- Closes the rear of a robot arm's joint over its driver board. 100 a year.
- Datum: where the joint's axis meets the housing's rim. The rim's plane is tilted 12°, rising toward +x.
- The housing is 149 mm across with a 4.5 mm wall. Six M4 threads stand square to the rim, at 68 mm radius seen along the axis, at 30°, 90° and so on. Each has a boss 10.4 mm across on the wall's inside, level with the rim.
- Plugs and leads rise 17 mm above the datum, out to 63 mm radius.
- On one of the two joints an 80 mm round hose post is bonded on top, square to the axis.
- Dust and showers. The cap comes off often for work on the board.

At 100 a year a mould does not pay, so the cap is printed in PA12 with a 2.5 mm wall. Its top is square to the axis and flat, for the post, and lies 30 mm above the datum. That leaves about 10 mm over the leads.

- **Seal:** a rebate 2 mm deep holds a 3 mm foam gasket. Outside it a lip meets the housing and stops the squeeze.
- **Screws:** nylon creeps under a screw's steady load. Each 5.5 mm hole therefore takes a brass sleeve 5 mm long, which carries the preload to the housing.
- **Deep side:** with the tilted rim the cap is 46 mm deep at -x and 14 mm at +x. The screws stand square to the rim, so at -x they lean out through the wall. There the two heads sit in open notches; closed pockets would leave a thin skin beside them.

A bead 4 mm high stiffens the edge.

The part in build123d (millimetres):

```python
"""Large cap. The origin is the middle of its flat top, 30 mm above the datum; z runs along the joint's axis, out of the housing."""

import math
from dataclasses import dataclass
from build123d import *

DOWN = (Align.CENTER, Align.CENTER, Align.MAX)
CAP_WALL, CAP_BEAD, CAP_LIP, CAP_SEAT, CAP_SLEEVE = 2.5, 4, 1, 5, 1.5  # the lip and the screws' sleeves bear on the housing; a sleeve is so much wider than its screw
CAP_GASKET = 2
STAR_SHEET = 1.9
STAR_LIFT = 6
SHIM = 1
WAVE_FITTED = 2.2
BOARD_LIFT = 19
HEAD_HEIGHT = 2
HEAD_GAP = 0.5
TUBE_STEP = 1
TUBE_HUB = (4.5, 6)
CAN_LIP = 1.5
FLOAT = 1.5


@dataclass(frozen=True)
class Socket:
    """Where two pieces of the arm meet: a spigot in a bore, with a circle of radial screws under a rubber band. The bore opens toward +z."""
    name: str
    d: float
    bore: float
    depth: float
    band: float
    screw: int
    length: int
    screws: int
    screw_z: float  # two diameters or so behind the mouth

    rebate = property(lambda s: s.d - 3)


LARGE_SOCKET = Socket("Large", 149, 138, 15.5, 14, 4, 12, 16, -8.2)


@dataclass(frozen=True)
class Reducer:
    """Hollow strain wave unit of the high-torque series, 100 to 1, with its crossed roller output bearing"""
    size: int
    steady: float  # N m: its limit for average torque
    peak: float  # and for repeated peaks
    od: float
    flange: float
    pcd: float
    screw: int
    body: float
    depth: float
    out_z: float
    length: float
    bore: float
    shaft: float
    out_d: float
    out_pcd: float
    out_screw: int
    in_d: float
    in_pcd: float
    in_screw: int
    grams: tuple


@dataclass(frozen=True)
class Motor:
    """Frameless 48 V torque motor"""
    od: float
    stack: float
    length: float
    gap_d: float
    bore: float
    torque: float
    amps: float
    grams: tuple


@dataclass(frozen=True)
class Joint:
    """One size of joint. Heights are from the reducer's seat toward the cap, but for seat itself, out_face and ring_top, which are from the housing's end."""
    name: str
    socket: Socket
    reducer: Reducer
    motor: Motor
    bearing: tuple  # bore, outside, width, grams
    snap_ring: tuple  # groove, thickness
    can: float
    can_flange: float
    shaft_bore: float
    shaft_floor: float
    tube: tuple  # outside, wall, and the outside of its bearing
    tracks: tuple  # radii at which the motor's and the output's encoder are read
    board: float
    board_bore: float
    wall: float
    cap: tuple  # depth on the axis, slant of its rim, screw, screws, first angle
    screws: tuple  # lengths at the reducer's flange, its output, its input and the cap
    speed: float
    peak: float  # N m at the driver's current limit
    plugs: tuple  # x of the bus's two plugs on the board
    lead: float  # diameter of each of the motor's leads
    wave: tuple  # the brake's wave spring: outside, thickness, waves, newtons as fitted
    shim: float  # outside of the ring behind it
    preload: tuple  # the rear bearing's wave washer: thickness, waves, newtons as fitted
    flat_plugs: bool = False  # right-angle plugs, where the cap is too low for upright ones

    d = property(lambda j: j.socket.d)
    rated = property(lambda j: min(j.reducer.steady, round(j.motor.torque * RATIO * EFFICIENCY)))
    seat = property(lambda j: j.reducer.flange + j.reducer.screw + 0.5)
    out_face = property(lambda j: j.seat - j.reducer.out_z)
    ring_top = property(lambda j: j.seat + j.can_flange + 14)
    input_end = property(lambda j: j.reducer.length - j.reducer.out_z - 1)
    stack_z = property(lambda j: j.input_end + 2.5)
    floor_z = property(lambda j: j.stack_z + (j.motor.stack + j.motor.length) / 2 + 2)
    bearing_top = property(lambda j: j.floor_z + j.bearing[2])
    rear = property(lambda j: j.bearing_top + FLOAT + CAN_LIP)
    clip_z = property(lambda j: j.rear + STAR_LIFT + STAR_SHEET + WAVE_FITTED + SHIM)
    board_z = property(lambda j: j.rear + BOARD_LIFT)
    shaft_end = property(lambda j: j.board_z - HEAD_HEIGHT - HEAD_GAP)
    pin_r = property(lambda j: j.bearing[1] / 2 + 3.5)
    post_r = property(lambda j: j.pin_r + 1)
    tube_seat = property(lambda j: j.tube[0] - TUBE_STEP)
    tube_z = property(lambda j: -j.socket.depth - TUBE_HUB[1])  # from the housing's end


RATIO, EFFICIENCY = 100, 0.8
LARGE = Joint("Large", LARGE_SOCKET, Reducer(32, 281, 433, 142, 11, 132, 5, 115, 32.5, 25, 65.5, 36, 44, 97, 72, 5, 54, 45, 4, (3060, 900, 400)),
              Motor(100, 22, 34, 75, 62, 3.5, 13, (375, 300, 240)), (65, 85, 10, 130), (63.2, 1.5), 122, 4, 56, 8, (30, 1.5, 37), (26.5, 17.5), 110, 28, 4.5, (30, 12, 4, 6, 30), (25, 12, 12, 12),
              120, 400, (-37.2, 22.4), 3, (78, 0.74, 4, 340), 85, (0.5, 6, 100))


def polar(r, angle, z=0.0):
    return Vector(r * math.cos(math.radians(angle)), r * math.sin(math.radians(angle)), z)


def ring_of(r, count, z=0.0, start=0.0):
    return [polar(r, start + k * 360 / count, z) for k in range(count)]


def point(place, *at):
    return (place * Pos(*at)).position


def way(place, *along):
    return point(place, *(along or (0, 0, 1))) - place.position


@dataclass(frozen=True)
class Bore:
    """A drilled hole, perhaps tapped, countersunk or reamed."""
    at: Vector
    along: Vector
    d: float
    depth: float
    tap: int = 0
    thread: float = 0
    sink: float = 0
    ream: bool = False
    through: bool = True
    pointed: bool = False

    def moved(self, place):
        return Bore(point(place, self.at), way(place, self.along), self.d, self.depth, self.tap, self.thread, self.sink, self.ream, self.through, self.pointed)

    def seat(self, lift=0.0):
        """Where a screw's head bears, so far above the mouth."""
        return Plane(origin=self.at - self.along * lift, z_dir=-self.along).location


def plain(at, along, d, depth, **more):
    return Bore(Vector(at), Vector(along).normalized(), d, depth, **more)


def drill(bores):
    """Cuts the holes from the part that is being built. Threads are plain, at their major diameter."""
    tools = []
    for b in bores:
        r = b.d / 2
        if b.tap:
            wall = [(b.tap / 2, -0.1), (b.tap / 2, b.thread)] + [(r, b.thread), (r, b.depth)] * (b.depth > b.thread)
        else:
            wall = [(b.sink / 2, -2), (b.sink / 2, 0), (r, b.sink / 2 - r), (r, b.depth)] if b.sink else [(r, 0), (r, b.depth)]
        tip = 0.3 * b.d if (b.ream or b.pointed) and not b.through else 0
        outline = Wire.make_polygon([(x, 0, z) for x, z in ((0, wall[0][1]), *wall, (0, b.depth + tip))])
        tools.append(Plane(origin=b.at, z_dir=b.along) * Solid.revolve(Face(outline), 360, Axis.Z))
    add(tools, mode=Mode.SUBTRACT)


HEADS = {  # across, height, key
    "ISO4762": {3: (5.5, 3, 2.5), 4: (7, 4, 3), 5: (8.5, 5, 4), 6: (10, 6, 5), 8: (13, 8, 6)},
    "ISO7380": {3: (5.7, 1.65, 2), 4: (7.6, 2.2, 2.5), 5: (9.5, 2.75, 3), 6: (10.5, 3.3, 4), 8: (14, 4.4, 5)},
    "ISO10642": {3: (6.72, 1.86, 2), 4: (8.96, 2.48, 2.5), 5: (11.2, 3.1, 3), 8: (17.92, 4.96, 5)},
    "ISO4017": {8: (13, 5.3, 0), 12: (18, 7.5, 0)},
    "ISO4026": {3: (3, 0, 1.5), 4: (4, 0, 2), 6: (6, 0, 3)},
    "TAPPING": {3.5: (6.6, 2.9, 2)}}


def rim_frame(j, top):
    """The slanted plane on which the cap sits."""
    return Pos(0, 0, top - j.cap[0]) * Rot(0, -j.cap[1], 0)


def cap_screws(j):
    """Where the cap's screws stand on that plane."""
    _, slant, screw, count, start = j.cap
    return [Vector(p.X / math.cos(math.radians(slant)), p.Y) for p in ring_of(j.d / 2 - screw - 2.5, count, 0, start)]


def rim_outline(j, inset):
    """The slanted rim, so far inside its edge."""
    with BuildSketch() as outline:
        SlotCenterToCenter(j.d / math.cos(math.radians(j.cap[1])) - j.d, j.d - 2 * inset)
    return outline.sketch


j = LARGE

rim, r, screw = rim_frame(j, 0), j.d / 2, j.cap[2]
boss, head = 2 * (screw + 1.3), HEADS["ISO4762"][screw][0] + 0.6

def notches(width, z):
    with BuildSketch(Plane(rim).offset(z)) as open_sides:
        with Locations(*[Location(p, math.degrees(math.atan2(p.Y, p.X))) for p in cap_screws(j) if p.X < -r / 2]):
            Rectangle(2 * width, width, align=(Align.MIN, Align.CENTER))
    return open_sides.sketch

def dome(inset):
    with BuildPart() as body:
        with Locations((0, 0, -inset)):
            Cone(r - inset + 0.3, r - inset - 1.5, 2.5 * j.cap[0], align=DOWN)
        fillet(body.edges().sort_by(Axis.Z)[-1], 0.06 * j.d + 1 - inset)
    return body.part

with BuildPart() as bead:
    Cylinder(r + 1, 6 * j.cap[0])
    Hole(r - j.wall - 0.2)
    split(bisect_by=Plane(rim).offset(CAP_BEAD), keep=Keep.BOTTOM)
with BuildPart() as room:
    add(dome(CAP_WALL))
    with Locations(*[rim * Pos(p) for p in cap_screws(j)]):
        Cylinder(boss / 2, 6 * j.cap[0], mode=Mode.SUBTRACT)
    extrude(notches(boss, 0), amount=3 * j.cap[0], both=True, mode=Mode.SUBTRACT)
with BuildPart() as cap:
    add(dome(0))
    add(room.part, mode=Mode.SUBTRACT)
    add(bead.part)
    split(bisect_by=Plane(rim), keep=Keep.TOP)
    with BuildSketch(Plane(rim)):
        add(rim_outline(j, CAP_LIP))
    extrude(amount=CAP_GASKET, mode=Mode.SUBTRACT)
    drill([plain(p + Vector(0, 0, z), (0, 0, 1), d, 3 * j.cap[0]).moved(rim) for p in cap_screws(j) for z, d in ((0, screw + CAP_SLEEVE), (CAP_SEAT, head))])
    extrude(notches(head, CAP_SEAT), amount=3 * j.cap[0], mode=Mode.SUBTRACT)

result = cap.part
```
